This housing carries everything else in a pluggable optical transceiver that slides into a 14.0 x 8.95 mm cage; 500,000 are needed a year. With x from the front face, y from the middle and z from the underside, it ends at x 56.4 and takes two LC plugs (axes y ±3.125, z 3.9, catches x 4), two optical barrels of 2.9 with 4.1 flanges at x 15.75 to 17.15, a 1.0 board 12.7 wide (lower face z 2.25, screw x 43.4) and, over its last 10.4, a host connector needing 11.9. A 0.2 sheet cover, 13.4 outside, closes it from below and a 0.08 collar wraps its top; a 0.8 wire handle turns at x 2.5, z 0, with legs at y ±6.45 that must stay shut, a latch turns on 1.2 pins at x 6.6, z -0.4, loading each seat with 45 N, and a plate under the nose takes M1.4 screws at x 5.3, y ±4.7. A retainer 10.9 wide, held by an M1.4 screw at x 16.6, y 0, forms the ports' floor behind x 9.8 and clamps the barrels from below. The latch's spring, 1.8 across, bears on the housing at x 14, y 0, z 7.3, and a 34.4 x 11.6 label lies on top.

Ports, optical seats and pivots must hold their places relative to one another, so I put them all in one piece. Half a million a year justifies hot-chamber zinc casting with a port slide and two side slides, then tumbling and copper and nickel plating.

The pockets open downward with 1° of draft, and the ports forward with 0.5°. The roof is 0.9 thick, 0.7 under the label recess, and the walls beside the connector are 0.65 at the underside.

Saddles have a radius 0.05 over the barrels', so the barrels still bottom after plating. The flange slot's rear face takes the push of the plugs. Four barbs hold the cover and two the collar. Small nibs in front catch the handle's legs by 0.25.

Pads 0.8 high under the nose surround the latch pins and lengthen the screw holes. These holes are blind and leave 0.5 below the port floor.

CAD program (FreeCAD, mm):

```python
"""Body."""

import FreeCAD as App
import Part
from FreeCAD import Vector
from math import cos, radians, sin, tan

LENGTH, WIDE, HIGH = 56.4, 13.4, 8.5
BAY_W = 12.1  # room for the host's SFP connector
TAIL_CHAMFER = 3.9
EDGE_R = 0.3
DRAFT, CORE_R = 1, 0.6  # draft and corner radius of die-cast pockets
PLAY = 0.1  # on each side of pivots and seats
NOSE_L, NOSE_W, NOSE_H, CREST_L = 9.8, 13.7, 9.1, 6.1
PLATE_T = 1.5
PORT, PORT_R, PORT_PITCH, AXIS_Z, PORT_DRAFT = 4.69, 0.3, 6.25, 3.9, 0.5
PORT_Y = (PORT_PITCH / 2, -PORT_PITCH / 2)  # transmit, receive
CATCH_X = 4.0
PORT_END = CATCH_X + 8.8
KEY_W, EAR_W, LIP_GAP = 3.4, 4.6, 2.8
RAIL_Z, LIP_Z = 7.1, 8.1
KEY_END_Z, LIP_RAMP = 7, 0.4  # keyway's rear end, lead-in under the catches
WINDOW_END, WINDOW_Y = 7.7, (0.8, 5.6)
SCALLOP_R = 2.4
ARROW_X, ARROW_R, ARROW_DEEP = 8.7, 0.6, 0.15
SHEET = 0.2
SEAT_W = WIDE - 2 * SHEET
SEAM = 0.1
SEAT_Z, LEAD_IN = SHEET + 0.05, (0.25, 0.7)  # lets the cover pass its barbs; the chamfer that spreads its walls
COVER_END, COVER_TOP, COVER_CORNER = 45.3, 7.7, 1
BARB_X, BARB_Z = (25, 40.4), 6.05
BARB_L, BARB_H, BARB_OUT, BARB_PLAY = 1.7, 1, 0.25, 0.15
CATCH_PLAY = 0.1  # on a barb's holding face, so that its window clears it after plating
BOW_CUT = 15.9
BOW_Z = 2.9
BOW_W = 2
BOW_SLOT, BOW_ROOM = 0.25, 0.15  # the slot round each bow, and the pocket whose floor stops its tip
TONGUE_X, TONGUE_Y = 8.2, (3, 5)  # tucked in between body and nose plate
FOIL, FOIL_R = 0.08, 0.4  # spring strip
COLLAR_END = 19.6
COLLAR_BARB_X, COLLAR_BARB_Z, COLLAR_BARB_OUT = 14.7, 6.6, 0.17
FINGER_Y = 2.4
FINGER_W = 2
FINGER_SLOT = 0.3
FINGER_ROOT = 17.4
FINGER_CUT = 11.9
FINGER_ROOM = 0.7  # pocket into which the cage presses each finger
RECESS_X, RECESS_W, RECESS_DEEP, RECESS_R = (20.3, 55.4), 12.1, 0.2, 0.3
CEILING, ROOM_W, CRADLE_W = 7.6, 11.7, 11.2
FLANGE_X, FLANGE_D, CRADLE_END = (15.75, 17.15), 4.1, 18.2
BULKHEAD_X, BULKHEAD_GAP, TRACK_GAP = (44.6, 45.4), 10.4, 0.3
POST_X, POST_L = 37.5, 2.4  # keys the board
CAN_NOTCH, CAN_NOTCH_Z = (21.8, 24), 5.7  # clears the laser's header
BARREL_D = 2.9
SADDLE_EASE = 0.05  # a saddle's radius over its barrel's, so that the barrel bottoms in it after plating
WEB_Z = (2.9, 5.1)  # the metal between the flanges is left out over this height
CARD_T = 1
CARD_Z = 2.25
BOARD_R = 0.5
KEY_Y = 5.55
WIRE = 0.8
WIRE_R = 1.2
BAIL_X, BAIL_Y = 2.5, (NOSE_W - WIRE) / 2
LEVER_Y = (2.1, 0.55)
LEVER_ANGLE = 40
LEVER_ROOM = LEVER_Y[0] + 0.5  # lets the ends slide out as the legs pass the nibs
THROW = (LEVER_Y[0] - LEVER_Y[1]) * tan(radians(LEVER_ANGLE))
BAIL_NOTCH_X, BAIL_NOTCH_Y, BAIL_NOTCH_Z = 2.9, 5.4, 0.5
NIB_L, NIB_Y, NIB_Z, NIB_CATCH = 1.1, (5.6, 6), (5.4, 6.6), 0.25  # each leg springs aside over a nib, behind which it shuts
PIVOT_X, PIVOT_Z, PIN_D, PIN_Y = 6.6, -0.4, 1.2, 3.3
SLOT_W = 4.6
ARM_X = (8.3, 9.6)
ROCKER_ROOM = 1
RIB_SLOT = 1.6
RIB_ROOM = 3.1
SPRING_X = 14
TAIL_TOP = 0.9
SPRING_L = 6.4
SPRING_BORE = 2.1
SCREW_D = 1.4
SCREW_PILOT = 1.25
SCREW_CLEAR = 1.6
PAD_X, PAD_W, PAD_H = (4, 8), 12, 0.8
NOSE_SCREW_AT, NOSE_SCREW_L = [(5.3, 4.7), (5.3, -4.7)], 2
CLAMP_SCREW_X, CLAMP_SCREW_Z, CLAMP_SCREW_L = 16.6, 2.2, 5
BOARD_SCREW_X, BOARD_SCREW_L = 43.4, 3.5
SIDES = (1, -1)
FLOOR_Z = AXIS_Z - PORT / 2
BOARD_TOP = CARD_Z + CARD_T


def outline(u0, u1, v0, v1, z, radius):
    """A rectangle between two pairs of edges, as a wire."""
    if not radius:
        return Part.makePolygon([Vector(u, v, z) for u, v in [(u0, v0), (u1, v0), (u1, v1), (u0, v1), (u0, v0)]])
    centres = [(u1 - radius, v1 - radius), (u0 + radius, v1 - radius), (u0 + radius, v0 + radius), (u1 - radius, v0 + radius)]
    arcs = [
        Part.makeCircle(radius, Vector(u, v, z), Vector(0, 0, 1), 90 * i, 90 * i + 90)
        for i, (u, v) in enumerate(centres)
    ]
    edges = []
    for arc, following in zip(arcs, arcs[1:] + arcs[:1]):
        edges += [arc, Part.makeLine(arc.Vertexes[-1].Point, following.Vertexes[0].Point)]
    return Part.Wire(edges)


def span(u0, u1, v0, v1, height, radius=0, draft=0, z=0):
    """A block between two pairs of edges, which rises (or sinks) from z and narrows by its draft."""
    u0, u1 = sorted((u0, u1))
    v0, v1 = sorted((v0, v1))
    base = outline(u0, u1, v0, v1, z, radius)
    if not draft:
        return Part.Face(base).extrude(Vector(0, 0, height))
    inset = abs(height) * tan(radians(draft))
    end = outline(u0 + inset, u1 - inset, v0 + inset, v1 - inset, z + height, radius - inset if radius else 0)
    return Part.makeLoft([base, end], True, True)


def on_yz(shape, x):
    """Turns a block so that its sides run along Y and Z, and its height along +X."""
    shape.Placement = App.Placement(Vector(x, 0, 0), App.Rotation(Vector(1, 1, 1), 120))
    return shape


def on_xz(shape, y):
    """Turns a block so that its sides run along X and Z, and its height along -Y."""
    shape.Placement = App.Placement(Vector(0, y, 0), App.Rotation(Vector(1, 0, 0), 90))
    return shape


def prism(points, direction):
    """A polygon, extruded."""
    return Part.Face(Part.makePolygon(points + points[:1])).extrude(direction)


def across(points, width, y=0):
    """An XZ profile, extruded by its width and centred on y."""
    return prism([Vector(px, y + width / 2, pz) for px, pz in points], Vector(0, -width, 0))


def lengthwise(points, x, length):
    """A YZ profile, extruded from x toward the rear."""
    return prism([Vector(x, py, pz) for py, pz in points], Vector(length, 0, 0))


def drafted_pin(radius, height, x, y, z, draft=DRAFT):
    """A round core that narrows upward by its draft."""
    return Part.makeCone(radius, radius - height * tan(radians(draft)), height, Vector(x, y, z))


def nearest_edge(shape, x, y, z):
    """The edge whose centre is nearest to a point."""
    return min(shape.Edges, key=lambda e: e.CenterOfMass.distanceToPoint(Vector(x, y, z)))


def ridges(shape, z):
    """The straight edges along X that lie above z."""
    return [
        e for e in shape.Edges
        if isinstance(e.Curve, Part.Line) and abs(e.Curve.Direction.x) > 0.9999 and e.CenterOfMass.z > z
    ]


def optics_room(way):
    """Saddles and flange slot, above the barrels (1) in the body and below them (-1) in the retainer; the flanges seat on the slot's rear face."""
    saddles = [
        Part.makeCylinder(
            BARREL_D / 2 + SADDLE_EASE, CRADLE_END + 0.5 - PORT_END,
            Vector(PORT_END - 0.1, y, AXIS_Z - way * SADDLE_EASE), Vector(1, 0, 0),
        )
        for y in PORT_Y
    ]
    slot_x = FLANGE_X[0] - PLAY
    slot_l = FLANGE_X[1] - FLANGE_X[0] + PLAY
    flanges = [Part.makeCylinder(FLANGE_D / 2 + PLAY, slot_l, Vector(slot_x, y, AXIS_Z), Vector(1, 0, 0)) for y in PORT_Y]
    web = on_yz(span(-CRADLE_W / 2 + PLAY, CRADLE_W / 2 - PLAY, *WEB_Z, slot_l), slot_x)
    return web.multiFuse(flanges + saddles)


def port_cores():
    """The two LC ports with the keyways of their latches, drafted toward the mouth."""
    ease = PORT_END * tan(radians(PORT_DRAFT)) * 0.8
    ports = [
        on_yz(span(y - PORT / 2 - ease, y + PORT / 2 + ease, FLOOR_Z - ease, FLOOR_Z + PORT + ease, PORT_END, PORT_R, PORT_DRAFT), 0)
        for y in PORT_Y
    ]
    keyways = [
        on_yz(span(y - KEY_W / 2 - ease, y + KEY_W / 2 + ease, AXIS_Z, CEILING + ease, PORT_END, PORT_R, PORT_DRAFT), 0)
        for y in PORT_Y
    ]
    # the keyways fall toward the latches' roots
    fall = across([(WINDOW_END, CEILING + 0.1), (PORT_END, KEY_END_Z), (PORT_END, HIGH), (WINDOW_END, HIGH)], WIDE)
    return ports[0].multiFuse(ports[1:] + keyways).cut(fall)


# Seat of cover and collar
half = [(SEAT_W / 2 - LEAD_IN[0], SEAT_Z), (SEAT_W / 2, SEAT_Z + LEAD_IN[1]), (SEAT_W / 2, HIGH - FOIL)]
body = lengthwise(half + [(-y, z) for y, z in reversed(half)], NOSE_L, BULKHEAD_X[1] - NOSE_L)
body = body.makeFillet(FOIL_R + 0.2, ridges(body, COVER_TOP))

# Roof and rear cheeks, flush with the cover
roof = across([
    (COLLAR_END + SEAM, COVER_TOP + SEAM), (COVER_END + SEAM, COVER_TOP + SEAM), (COVER_END + SEAM, 0),
    (LENGTH - TAIL_CHAMFER, 0), (LENGTH, TAIL_CHAMFER), (LENGTH, HIGH), (COLLAR_END + SEAM, HIGH),
], WIDE)
roof = roof.makeFillet(COVER_CORNER + SEAM, [nearest_edge(roof, COVER_END, 0, COVER_TOP)])
roof_top = max(roof.Faces, key=lambda f: f.CenterOfMass.z)
roof = roof.makeFillet(EDGE_R, [e for e in roof_top.Edges if e.CenterOfMass.x > COLLAR_END + 1])
barb_gaps = [
    span(x - BARB_L / 2 - SEAM, x + BARB_L / 2 + SEAM, s * SEAT_W / 2, s * WIDE, HIGH)
    for x in BARB_X for s in SIDES
]
body = body.fuse(roof.cut(barb_gaps))

# Recess for the label
body = body.cut(span(*RECESS_X, -RECESS_W / 2, RECESS_W / 2, -RECESS_DEEP, RECESS_R, z=HIGH))

# Room under the grounding fingers and behind the side bows
for s in SIDES:
    body = body.cut(span(
        FINGER_CUT + 0.2, FINGER_ROOT, s * FINGER_Y - FINGER_W / 2 - FINGER_SLOT, s * FINGER_Y + FINGER_W / 2 + FINGER_SLOT,
        -FINGER_ROOM, 0.3, 5, HIGH - FOIL,
    ))
    bow_room = span(BOW_CUT, CRADLE_END, BOW_Z - BOW_W / 2 - BOW_SLOT, BOW_Z + BOW_W / 2 + BOW_SLOT, s * BOW_ROOM, 0.3)
    body = body.cut(on_xz(bow_room, s * SEAT_W / 2))

# Side walls: a notch for the laser, ledges and a post for the board
body = body.cut(across([
    (CAN_NOTCH[0] - 0.2, 0), (CAN_NOTCH[0], CAN_NOTCH_Z), (CAN_NOTCH[1], CAN_NOTCH_Z), (CAN_NOTCH[1] + 0.1, BOARD_TOP),
    (POST_X - POST_L / 2, BOARD_TOP), (POST_X - POST_L / 2 + 0.1, 0),
], WIDE))
body = body.cut(across([
    (POST_X + POST_L / 2 - 0.1, 0), (POST_X + POST_L / 2, BOARD_TOP), (BULKHEAD_X[0] - 0.1, BOARD_TOP), (BULKHEAD_X[0], 0),
], WIDE))

# Barbs: the cover comes from below, the collar from above
for x, z, out, way in [(x, BARB_Z, BARB_OUT, 1) for x in BARB_X] + [(COLLAR_BARB_X, COLLAR_BARB_Z, COLLAR_BARB_OUT, -1)]:
    catch = z + way * (BARB_H / 2 + BARB_PLAY - CATCH_PLAY)
    for s in SIDES:
        body = body.fuse(lengthwise([
            (s * SEAT_W / 2, catch), (s * (SEAT_W / 2 + out), catch),
            (s * (SEAT_W / 2 + out), catch - way * BARB_H / 3), (s * SEAT_W / 2, catch - way * BARB_H),
        ], x - BARB_L / 2, BARB_L))

# Nose, with the pads that carry rocker and screws
nose = across([(0, 0), (NOSE_L, 0), (NOSE_L, HIGH), (CREST_L + 0.1, HIGH), (CREST_L, NOSE_H), (0, NOSE_H)], NOSE_W)
nose = nose.makeFillet(EDGE_R, [nearest_edge(nose, CREST_L, 0, NOSE_H)])
nose = nose.cut(Part.makeCylinder(SCALLOP_R, NOSE_W, Vector(0, -NOSE_W / 2, NOSE_H), Vector(0, 1, 0)))
nose = nose.makeFillet(0.15, ridges(nose, CEILING))
body = body.fuse(nose)
body = body.fuse(span(*PAD_X, -PAD_W / 2, PAD_W / 2, -PAD_H, 0.5, DRAFT))

# Nibs for the bail's legs, and recesses for the cover's tongues
tip = BAIL_Y - WIRE / 2 + NIB_CATCH
for s in SIDES:
    nib = [
        (0, NIB_Y[0]), (0, NIB_Y[1]), (NIB_CATCH - WIRE, NIB_Y[1]), (-WIRE, tip),
        (0.2 - NIB_L, tip), (-NIB_L, tip - 0.2), (-NIB_L, NIB_Y[0]),
    ]
    body = body.fuse(prism([Vector(x, s * y, NIB_Z[0]) for x, y in nib], Vector(0, 0, NIB_Z[1] - NIB_Z[0])))
    body = body.cut(span(TONGUE_X - PLAY, NOSE_L, s * (TONGUE_Y[0] - PLAY), s * (TONGUE_Y[1] + PLAY), SHEET))

# LC ports, ear channels, catches and windows
body = body.cut(port_cores())
lips = [
    across(
        [(2, LIP_Z + LIP_RAMP), (CATCH_X - 0.4, LIP_Z), (CATCH_X + 1, LIP_Z), (CATCH_X + 1, NOSE_H + 1), (2, NOSE_H + 1)],
        PORT_PITCH - LIP_GAP, y,
    )
    for y in (-PORT_PITCH, 0, PORT_PITCH)
]
for y in PORT_Y:
    ear = on_yz(span(y - EAR_W / 2, y + EAR_W / 2, RAIL_Z, NOSE_H + 1, CATCH_X + 0.5, draft=PORT_DRAFT), 0)
    body = body.cut(ear.cut(lips))
for s in SIDES:
    body = body.cut(span(CATCH_X, WINDOW_END, s * WINDOW_Y[0], s * WINDOW_Y[1], RAIL_Z - NOSE_H, 0.15, DRAFT, NOSE_H))
for y, way in zip(PORT_Y, (180, 0)):  # light out, light in
    corners = [radians(way + a) for a in (0, 120, 240)]
    body = body.cut(prism(
        [Vector(ARROW_X + ARROW_R * cos(a), y + ARROW_R * sin(a), HIGH) for a in corners],
        Vector(0, 0, -ARROW_DEEP),
    ))

# Pockets from below: cradle, board room, card window, connector bay
for x0, x1, wide, top in [(NOSE_L, CRADLE_END + 1, CRADLE_W, AXIS_Z), (CRADLE_END, BULKHEAD_X[0] - 0.1, ROOM_W, CEILING),
                          (BULKHEAD_X[0] - 1, BULKHEAD_X[1] + 1, BULKHEAD_GAP, BOARD_TOP + TRACK_GAP), (BULKHEAD_X[1], LENGTH + 1, BAY_W, CEILING)]:
    pocket = span(x0, x1, -wide / 2, wide / 2, top, CORE_R, DRAFT)
    if top > AXIS_Z:
        pocket = pocket.makeFillet(0.4, max(pocket.Faces, key=lambda f: f.CenterOfMass.z).Edges)
    body = body.cut(pocket)

# Boss for the board's screw, and ribs that centre the board by its notches
body = body.fuse(drafted_pin(SCREW_D, CEILING + 0.1 - BOARD_TOP, BOARD_SCREW_X, 0, BOARD_TOP, -DRAFT))
wall = (ROOM_W + SEAT_W) / 4
rib_l = POST_L - 2 * BOARD_R
for s in SIDES:
    body = body.fuse(lengthwise(
        [(s * wall, CARD_Z - 1), (s * wall, CEILING + 0.1), (s * (KEY_Y - 0.05), CEILING + 0.1), (s * (KEY_Y + 0.05), CARD_Z)],
        POST_X - rib_l / 2, rib_l,
    ))

# Upper saddles of the optical units, and the spring's seat
body = body.cut(optics_room(1))
body = body.cut(drafted_pin(SPRING_BORE / 2, TAIL_TOP + SPRING_L - AXIS_Z, SPRING_X, 0, AXIS_Z))

# Rocker slot, pin seats, bail groove and the notches for its legs; the spring holds the pins down and the wire up
for wide, top, front in [(SLOT_W, ROCKER_ROOM, PIVOT_X - 1.2), (RIB_SLOT, RIB_ROOM, ARM_X[0])]:
    body = body.cut(across(
        [(PAD_X[0] - 0.2, -1), (PAD_X[0] - 0.2, 0), (front, top), (NOSE_L + 1, top), (NOSE_L + 1, -1)], wide,
    ))
pin_w, pin_r = 2 * (PIN_Y + PLAY), PIN_D / 2 + PLAY
pin_z = PIVOT_Z + PLAY
left, right = PIVOT_X - pin_r, PIVOT_X + pin_r
pin_arc = Part.Arc(
    Vector(right, pin_w / 2, pin_z), Vector(PIVOT_X, pin_w / 2, pin_z + pin_r), Vector(left, pin_w / 2, pin_z)
).toShape()
pin_sides = Part.makePolygon([Vector(x, pin_w / 2, z) for x, z in [(left, pin_z), (left, -1), (right, -1), (right, pin_z)]])
body = body.cut(Part.Face(Part.Wire([pin_arc] + pin_sides.Edges)).extrude(Vector(0, -pin_w, 0)))
body = body.cut(Part.makeCylinder(WIRE / 2 + PLAY, NOSE_W, Vector(BAIL_X, -NOSE_W / 2, -PLAY), Vector(0, 1, 0)))
lever_room = span(BAIL_X - THROW - WIRE / 2 - PLAY, BAIL_X + WIRE, -1, WIRE * 0.75, 2 * LEVER_ROOM, 0.4)
body = body.cut(on_xz(lever_room, LEVER_ROOM))
for s in SIDES:
    body = body.cut(span(0, BAIL_NOTCH_X, s * BAIL_NOTCH_Y, s * (BAIL_NOTCH_Y + 2), BAIL_NOTCH_Z))
    body = body.cut(across([(0, 0), (WIRE_R, 0), (0, WIRE_R)], 2, s * (BAIL_Y - WIRE / 2 - 2 * PLAY + 1)))

# Cored holes, each of the pilot's size at its screw's tip, and 0.5 deeper
holes = [(x, y, -PAD_H, NOSE_SCREW_L - PLATE_T) for x, y in NOSE_SCREW_AT]
holes += [(CLAMP_SCREW_X, 0, WEB_Z[1], CLAMP_SCREW_Z + CLAMP_SCREW_L), (BOARD_SCREW_X, 0, BOARD_TOP, CARD_Z + BOARD_SCREW_L)]
for x, y, mouth, tip in holes:
    body = body.cut(drafted_pin(SCREW_PILOT / 2 + (tip - mouth) * tan(radians(DRAFT)), tip + 0.5 - mouth, x, y, mouth))
body = body.cut(Part.makeCylinder(SCREW_CLEAR / 2, WEB_Z[1] - AXIS_Z, Vector(CLAMP_SCREW_X, 0, AXIS_Z)))

result = body.removeSplitter()
Part.show(result)
```
